This plate closes the electronics bay of a camera quadcopter and carries the camera mount. From its centre (x across, y aft, mm), M3 posts stand under it at (±58.5, ±15.5), (±58.5, ±163.5), (±38, -149), (±20, 144.5) and (±14, -138.5), and four round ducts of 83 radius pass it at (±109, ±89.5). The mount's six M4 screws at (±35, ±25) and (0, ±66) share 130 N in a hard landing; a power box sits on M3 screws at (±18.5, 88) and (0, 140.6) and needs air from below, antenna holders hang on 2.2 mm screws at (±55, ±4) and (±61.5, ±4), and three small boards hang on M2 screws: a lamp at (0, -110) and (0, -130), a buzzer at (±5, -98) sounding at (0, -92), and a USB port at (±14, 76) with its mouth at (0, 85). We need 600 a year.

The ducts fix most of the outline. I follow them with 0.3 mm of clearance, which leaves a waist of 51 mm, and run ears out to the corner posts.

Each mount screw brings about 22 N. Taking the one at y = 66 as a plain cantilever from the posts at y = 15.5, 22 x 50.5 on a strip 58 wide and 3 thick gives 13 MPa. Phenolic laminate holds about 100, so metal would only add mass here.

It is routed from 3 mm sheet, and no inside corner is tighter than 1.2 mm, for a 2 mm cutter. The mount's holes are 5.4 mm and the power box's 4.2 mm, to take press-in nuts from below, because no spanner reaches them once the bay is closed. Slots under the power box let air up, and there are openings for lamp, buzzer and USB plug. Two strap slots lie near the nose.

CAD program (CadQuery, mm):

```python
"""Top plate."""

import math

import cadquery as cq

MOTOR_X, MOTOR_Y = 109, 89.5
PLATE_T = 3
CORNER_R = 1.2  # a 2 mm router bit, 1 mm in radius, can follow it
M2_CLOSE = 2.2
M2_CLEAR = 2.4
M3_CLEAR = 3.2
CLINCH_HOLE = {3: 4.2, 4: 5.4}
DUCT_POST = (-50.5, 74)  # from the motor's axis, x outward
NOSE_POST, TAIL_POST = (38, -149), (20, 144.5)
CAGE_X = 14
CAGE_TOP_Y = -138.5
EAR_END = [(-51, 83), (-41, 69.5)]  # where the plates' ears end on a duct
LAMP_Y, LAMP_PITCH, BUZZER_Y, BUZZER_SCREW, PORT_Y, PORT_SCREW = -120, 20, -92, (5, -6), 85, (14, -9)
INBOARD_R = 83
DUCT_GAP = 0.3
ROTORS = {"front left": (1, -1, 1, 87), "front right": (-1, -1, -1, 34), "rear right": (-1, 1, 1, 87), "rear left": (1, 1, -1, 34)}
DAMPERS = [(35, 25), (-35, 25), (-35, -25), (35, -25), (0, 66), (0, -66)]
HOLDER_SCREWS = [(x, y) for x in (55, 61.5) for y in (-4, 4)]
BOX_Y = 115
BOX_VENTS = [(0, 8, 8, 22), (14, -3, 3, 12), (-14, -3, 3, 12)]  # x, y, width, length
BOX_EARS = [(18.5, -27), (-18.5, -27), (0, 25.6)]
SIDES = (1, -1)
QUADRANTS = [(sx, sy) for sx, sy, _, _ in ROTORS.values()]
DUCT_POSTS = [(sx * (MOTOR_X + DUCT_POST[0]), sy * MOTOR_Y + k * DUCT_POST[1]) for sx, sy in QUADRANTS for k in SIDES]


def pair(x, *rest):
    return [(x, *rest), (-x, *rest)]


def both(half):
    """The corners of a right half, and their mirror images."""
    return half + [(-x, y) for x, y in reversed(half) if x]


def outline(corners):
    """A polygon, as thick as the plate."""
    return cq.Workplane("XY").polyline(corners).close().extrude(PLATE_T)


def window(x, y, width, length):
    """A rectangle with rounded corners, as thick as the plate."""
    return (
        cq.Workplane("XY")
        .center(x, y)
        .rect(width, length)
        .extrude(PLATE_T)
        .edges("|Z")
        .fillet(CORNER_R)
    )


def ear_end(sy, k):
    return [(MOTOR_X + x, sy * MOTOR_Y + k * y) for x, y in EAR_END]


def on_duct(edge):
    """Whether an upright edge lies on the round cut for a duct."""
    c = edge.Center()
    return abs(math.hypot(abs(c.x) - MOTOR_X, abs(c.y) - MOTOR_Y) - INBOARD_R - DUCT_GAP) < 1e-3


POSTS = DUCT_POSTS + pair(*NOSE_POST) + pair(*TAIL_POST)
SMALL_SCREWS = [(0, LAMP_Y + k * LAMP_PITCH / 2) for k in SIDES] + pair(BUZZER_SCREW[0], BUZZER_Y + BUZZER_SCREW[1]) + pair(PORT_SCREW[0], PORT_Y + PORT_SCREW[1])
FRONT_EAR = [(30, -145.5), (30, -149), (37.5, -156.5), (42, -156.5), *ear_end(-1, -1), ear_end(-1, 1)[1]]
REAR_EAR = [ear_end(1, -1)[1], ear_end(1, 1)[1], ear_end(1, 1)[0], (35.5, 150)]

ducts = (
    cq.Workplane("XY")
    .pushPoints([(sx * MOTOR_X, sy * MOTOR_Y) for sx, sy in QUADRANTS])
    .circle(INBOARD_R + DUCT_GAP)
    .extrude(PLATE_T)
)

plate = (
    outline(both([(8, -140.5), (10.5, -142.5), (18, -142.5), (20.5, -140.5), (25, -140.5), *FRONT_EAR,
                  (60, -9.2), (65, -6.5), (65, 6.5), (60, 9.2), *REAR_EAR, (12, 150), (8, 146.5)]))
    .edges("|Z")
    .filter(lambda e: abs(e.Center().x) < 66 and abs(e.Center().y) < 170)
    .fillet(1.5)
    .edges("|Z and (>Y or <Y)")  # the tips of the ears
    .fillet(3)
    .cut(ducts)
    .edges("|Z")
    .filter(on_duct)
    .fillet(CORNER_R)
)

for s in SIDES:  # strap slots
    slot = outline([(s * 10.5, -130), (s * 15.5, -126), (s * 15.5, -92), (s * 10.5, -88)])
    plate = plate.cut(slot.edges("|Z").fillet(CORNER_R))

# the status lamp shines through a plain window
plate = plate.cut(window(0, LAMP_Y, 4, 14))

# Air from the bay passes up through these slots, round the regulator and out through the cover's roof.
for x, y, width, length in BOX_VENTS:
    plate = plate.cut(window(x, BOX_Y + y, width, length))

port = outline(both([(0, -7), (6, -3.5), (6, 3.5), (0, 7)])).edges("|Z").fillet(1.5)
plate = plate.cut(port.translate((0, PORT_Y, 0)))

result = (
    plate.faces(">Z")
    .workplane(origin=(0, 0, 0))
    .pushPoints(POSTS + pair(CAGE_X, CAGE_TOP_Y))
    .hole(M3_CLEAR)
    .pushPoints(SMALL_SCREWS)
    .hole(M2_CLOSE)
    .pushPoints([(s * x, y) for s in SIDES for x, y in HOLDER_SCREWS])
    .hole(M2_CLEAR)
    .pushPoints(DAMPERS)
    .hole(CLINCH_HOLE[4])
    .pushPoints([(x, BOX_Y + y) for x, y in BOX_EARS])
    .hole(CLINCH_HOLE[3])
    .pushPoints([(0, BUZZER_Y)])
    .hole(6.5)
    .rarray(96, 32, 2, 2)
    .hole(5.4)
)
```
